This part closes the top of a gyroscope's housing over a ball bearing, and backs the wave spring that preloads it. It sits on a flat cap whose bearing bore is 55 mm. Four M2 threads lie on a radius of 31, at 45° and every 90° from there. Air slots in the cap begin at a radius of 35 and have to stay open. The spring is 54.8 across outside and 52.2 inside, and must be held down flush with the cap's face, where it is squeezed from 2.8 to 1.5 mm. The turning parts below end 1.5 under that face, and nothing passes through. Another unit hangs 8 mm above the cap. Dry indoor use, 10 pieces a year.

The cap's face is flat and the spring needs a flat stop, so a plain disc does the job. It is cut by laser from 1.5 mm 5052 sheet, holes included, and needs no other shaping.

The diameter is 70: the edge stops just where the air slots begin, and a land 7.5 wide is left round the bearing bore. The four holes are 2.4 for M2 screws, with 2.8 of metal outside them and 2.3 between them and the bore.

The underside stays plain, because the spring needs an unbroken face to press on. With cap heads 2 high, cover and screws stand 3.5 above the cap, which leaves 4.5 to the unit above.

CAD program (OpenSCAD, mm):

```openscad
// Bearing cover.

$fn = 96;

eps = 0.01;

CLEAR_M2 = 2.4;
CAP_HUB_D = 68;
BEARING_COVER_SCREW_R = 31;
BEARING_COVER_T = 1.5;

module bearing_cover() {
    difference() {
        cylinder(h = BEARING_COVER_T, r = CAP_HUB_D / 2 + 1, $fn = 192);
        for (a = [45 : 90 : 315])
            rotate([0, 0, a])
                translate([BEARING_COVER_SCREW_R, 0, -eps])
                    cylinder(h = BEARING_COVER_T + 2 * eps, d = CLEAR_M2);
    }
}

bearing_cover();
```
